This rail carries one long side of a media console's top across an open shelf; front and rear are the same part, 600 a year. Datum: middle of the outer lower edge; x along, y inward, z up to the finished top at 40.

- End rails meet it in plan on lines from (±800, 0) to (±760, 45).
- Legs support it from x 760 outward at z 0. On the outer face each leg has a 9 mm thick lap, rising from z 0 at 760 to 40 at 800, with a small round (radius 5) in the corner behind it, at x 792, y 9. A 10 mm dowel stands 30 up at (±770, 19).
- Top panel: flush, 14 thick; its 6 mm core reaches in to y 37 at z 30–36.
- Battens at x 0 and ±380: tenons 25 wide, 15 long, z 8–20.
- At the rear, a wall angle takes one 4 mm screw from below at (0, 17).

Load: 245 N spread along it; 5 mm of sag at most. Heated rooms.

With free ends, 245 N over 1520 mm gives 47 Nm. A pine rail of 45 x 40 sees about 5 MPa at its weakest section, in the middle. Alone it would sag 5.4 mm, so the panel's core is glued into a groove, 6.2 wide and 10 deep, and stiffens it.

The ends are sawn to the mitre, then rebated 9.1 deep into the outer face for the leg's lap. A 6 mm bevel on the tip clears the round at the lap's root. The dowel holes are drilled in a jig, square to the underside and 30.5 deep, which leaves 9.5 mm of wood under the finished top.

Three mortises, 16 deep, take the battens, with corners relieved for a 6 mm cutter. Both rails get the pilot hole for the wall angle, so there is one part to make and no wrong one to pick up. The exposed edges are rounded 2 mm; the one against the panel stays sharp, for a close seam.

CAD program (FreeCAD, mm):

```python
"""Top long rail."""

import FreeCAD as App
import Part
from FreeCAD import Vector

LENGTH = 1600
LEG_X, LEG_Y = 45, 40  # the long rails are LEG_X wide, the end rails LEG_Y
RAIL = 40  # height of every rail
EASE = 2
SPAN_Y = LENGTH - 2 * LEG_Y
BOARD_T = 4
PLY = 6
GROOVE_D = 10
FIT = 0.2  # play in glued joints
GROOVE, PANEL_T = PLY + FIT, PLY + 2 * BOARD_T
GROOVE_AT = PANEL_T / 2
CUTTER, RELIEF = 6, 2  # mortise corners are cleared by a round whose centre lies RELIEF inside
TENON_T = 12
TIP_GAP = 1
BATTEN_W, BATTEN_H = 25, 18  # under the top and the shelf
STUB_L = 15
LAP = 1 / 5
NIB = 6
DOWEL_D = 10
DOWEL_L = 60
GLUE_ROOM = 0.5
DOWEL_IN = 10  # from a lap, and from the leg's inner face
DOWEL_HOLE = DOWEL_L / 2 + GLUE_ROOM
STUB_Z = RAIL - PANEL_T - BATTEN_H  # foot of the stub mortises in a rail
BATTENS = [i * SPAN_Y / 4 for i in (-1, 0, 1)]
PILOT_D = 2.8
SCREW_L = 20
BRACKET_HOLES = [17, 32]  # on its second hole it reaches out over a skirting board


def prism(points, direction):
    """Solid of the polygon through points, extruded along direction."""
    outline = Part.makePolygon(points + points[:1])
    return Part.Face(outline).extrude(direction)


def mortise(w, h, depth):
    """Mortise for a square tenon of w x h, along Y from its bottom at the origin."""
    w, h = w + FIT, h + FIT
    core = Part.makeBox(w, depth, h, Vector(-w / 2, 0, -h / 2))
    corners = [
        Part.makeCylinder(
            CUTTER / 2, depth, Vector(i * (w / 2 - RELIEF), 0, k * (h / 2 - RELIEF)), Vector(0, 1, 0)
        )
        for i in (-1, 1)
        for k in (-1, 1)
    ]
    return core.multiFuse(corners).removeSplitter()


def top_rail(length, width, post):
    """Grooved rail, mitred to its neighbour; it sits on a leg that is post wide, and is rebated for the leg's mitred lap."""
    rail = Part.makeBox(length, width, RAIL, Vector(-length / 2, 0, 0))
    eased = [
        e for e in rail.Edges
        if e.Length > length / 2 and min(e.CenterOfMass.y, e.CenterOfMass.z) < EASE
    ]
    rail = rail.makeFillet(EASE, eased)
    groove = Part.makeBox(
        length, 2 * GROOVE_D, GROOVE, Vector(-length / 2, width - GROOVE_D, RAIL - GROOVE_AT - GROOVE / 2)
    )
    rail = rail.cut(groove)

    tip, heel, nib = length / 2, length / 2 - post, length / 2 - LAP * post
    mitred = prism(
        [Vector(-tip, 0, 0), Vector(tip, 0, 0), Vector(heel, width, 0), Vector(-heel, width, 0)],
        Vector(0, 0, RAIL),
    )
    rail = rail.common(mitred)

    for x, run, rise, depth in ((tip, post, RAIL, LAP * width + FIT / 2), (nib, NIB, NIB, width)):  # rebate; bevel of the tip
        wedge = prism([Vector(x, 0, 0), Vector(x, 0, rise), Vector(x - run, 0, 0)], Vector(0, depth, 0))
        rail = rail.cut(wedge).cut(wedge.mirror(Vector(0, 0, 0), Vector(1, 0, 0)))

    for end in (-1, 1):
        dowel = Part.makeCylinder(
            DOWEL_D / 2, DOWEL_HOLE, Vector(end * (heel + DOWEL_IN), LAP * width + DOWEL_IN, 0)
        )
        rail = rail.cut(dowel)
    return rail


rail = top_rail(LENGTH, LEG_X, LEG_Y)
stub_depth = STUB_L + TIP_GAP
stub = mortise(BATTEN_W, TENON_T, stub_depth)
for x in BATTENS:
    rail = rail.cut(stub.translated(Vector(x, LEG_X - stub_depth, STUB_Z + TENON_T / 2)))

# for the wall bracket; both rails have it, so that they are alike
pilot = Part.makeCylinder(PILOT_D / 2, SCREW_L, Vector(0, BRACKET_HOLES[0], 0))

result = rail.cut(pilot).removeSplitter()
Part.show(result)
```
